Inside a bench's backrest cushion, a stiff base carries the foam and bolts to the frame. Take the finished pad's lower edge as x = 0. The pad is 923 mm long, 300 mm wide at that edge and slightly narrower towards the head, which is a half circle of 144 mm radius. Foam and cover need at least 5 mm round the base's edge. The frame supports it on three steel plates, each 50 mm long and 224 mm wide, centred at x = 166, 466 and 766, with M8 bolts from below 102 mm either side of the middle. The cover is stapled to the underside with 10 mm staples. Up to 5.9 kN rests on the pad. One is needed for each of 2,000 benches a year.

Staples, glue and bolts all have to hold in this part, which points to plywood. Birch, 18 mm thick, takes a 10 mm staple without it coming through, and holds a tee nut with a 13.5 mm barrel.

The outline follows the pad 7 mm inside its edge, so the board is 909 mm long and 286 mm wide at the lower end, with 15 mm corners there and a 137 mm radius at the head. Six 9.8 mm holes take M8 tee nuts over the frame's bolt holes.

Between support plates the clear span is 250 mm. Even with all 5.9 kN in the middle of one span, the moment is 5,900 × 250 / 4 = 369 Nm, about 24 MPa in the board, which birch plywood can stand. A router cuts the outline and the holes from sheet.

CAD program (CadQuery, mm):

```python
"""Back board. Here x = 0 lies 56 mm inside the finished pad's lower edge, and the head lies toward -x."""

from math import atan2, cos, sin
import cadquery as cq

BOARD_T = 18
BOARD_INSET = 7
BACK_L, BACK_W, HEAD_W, BACK_END, BACK_CORNER = 923, 300, 288, 56, 22
TEE_HOLE = 9.8
PAD_PLATES_X = [-110 - 300 * k for k in range(3)]
PAD_BOLT_Y = 102
BACK_BOLTS_AT = [(x, y) for x in PAD_PLATES_X for y in (-PAD_BOLT_Y, PAD_BOLT_Y)]

head = BACK_END - BACK_L + HEAD_W / 2
radius = HEAD_W / 2 - BOARD_INSET
corner = max(BACK_CORNER - BOARD_INSET, 5)
taper = atan2((BACK_W - HEAD_W) / 2, BACK_END - head)

end_x = BACK_END - BOARD_INSET
end_y = BACK_W / 2 - BOARD_INSET
crown_x = head - radius * sin(taper)
crown_y = radius * cos(taper)

result = (
    cq.Workplane("XY")
    .moveTo(crown_x, -crown_y)
    .lineTo(end_x, -end_y)
    .lineTo(end_x, end_y)
    .lineTo(crown_x, crown_y)
    .threePointArc((head - radius, 0), (crown_x, -crown_y))
    .close()
    .extrude(BOARD_T)
    .edges("|Z and >X")
    .fillet(corner)
    .faces(">Z")
    .workplane(origin=(0, 0, 0))
    .pushPoints(BACK_BOLTS_AT)
    .hole(TEE_HOLE)
)
```
